Design the body of a drone's motor pod, which holds one motor plate above and one below and houses two speed controllers. Take its centre as datum, with the rotor axis vertical. The plates are 69 mm discs, each held by four M3 screws on a 62 mm circle, the lower over a 1 mm lamp board, with seats 68 mm apart. The arm's foot is 41.9 mm high and hollowed to 46.1 mm. It is screwed from above and below with M3, 24 mm out from the axis and 14 mm to each side, and the arm's leads enter on its centre line. The controllers, each 26 × 58 × 10 mm, stand back to back on a 3 mm metal carrier 42.6 mm wide, whose ears need a ledge 23 mm above centre. They must lose their heat through the body. Lift reaches 71 N. We build 600 a year for outdoor use.

Heat and lift both pass through this part, so it is one piece of 6061-T6, turned, then milled and anodised.

The bore is 43 mm. It clears the carrier by 0.2 mm a side, a gap that heat-conducting silicone can fill, and the controllers' 26 × 23 mm section fits with room to spare. The waist is 46 mm outside, which leaves a 1.5 mm wall. The flanges stand 42 mm apart and take the arm's foot with 0.1 mm of play.

Solid flanges 13 mm deep would be needless weight, so each is milled out to a 2 mm shelf with a 1.5 mm rim. Four 7.2 mm bosses remain for the M3 threads, 9 mm deep. The shelf serves twice: the carrier's ears rest on it, and the foot's screws pass through it.

A 22 mm hole in the waist lets the leads in from the arm.

CAD program (build123d, mm):

```python
"""Pod barrel."""

import math
from build123d import *

FLANGE_D, WAIST_D, BORE_D, POD_H, WAIST_H, SHELF, POD_WALL = 69, 46, 43, 68, 42, 2, 1.5
PLATE_CIRCLE = 62
FOOT_SCREW = (24, 14)
POD_HOLE = 22
CLEAR = {2: 2.4, 3: 3.4, 4: 4.5}
THREAD_DEPTH = 9
LOW = (Align.CENTER, Align.CENTER, Align.MIN)
OVER = Rot(180, 0, 0)

r, top, waist = FLANGE_D / 2, POD_H / 2, WAIST_H / 2
with BuildSketch() as pocket:
    Circle(r - POD_WALL)
    with PolarLocations(PLATE_CIRCLE / 2, 4, 45):
        Circle(3.6, mode=Mode.SUBTRACT)
    fillet(pocket.vertices().filter_by(lambda v: abs(math.hypot(v.X, v.Y) - r + POD_WALL) < 0.01 and min(abs(v.X), abs(v.Y)) > 1), 3.3)
with BuildPart() as barrel:
    with BuildSketch(Plane.XZ):
        upper = [(WAIST_D / 2, waist), (r - 1, waist), (r, waist + 1), (r, top), (BORE_D / 2, top)]
        Polygon(*((x, -z) for x, z in upper[::-1]), *upper, align=None)
    revolve(axis=Axis.Z)
    for side in (1, -1):
        extrude(Pos(0, 0, side * (waist + SHELF)) * pocket.face(), amount=top, dir=(0, 0, side), mode=Mode.SUBTRACT)
    with Locations((0, 0, top), OVER * Pos(0, 0, top)), PolarLocations(PLATE_CIRCLE / 2, 4, 45):
        Hole(1.5, THREAD_DEPTH)
    with Locations((FOOT_SCREW[0], 0)), GridLocations(0, 2 * FOOT_SCREW[1], 1, 2):
        Cylinder(CLEAR[3] / 2, POD_H, mode=Mode.SUBTRACT)
    with Locations(Rot(0, 90, 0)):
        Cylinder(POD_HOLE / 2, r, align=LOW, mode=Mode.SUBTRACT)

result = barrel.part
```
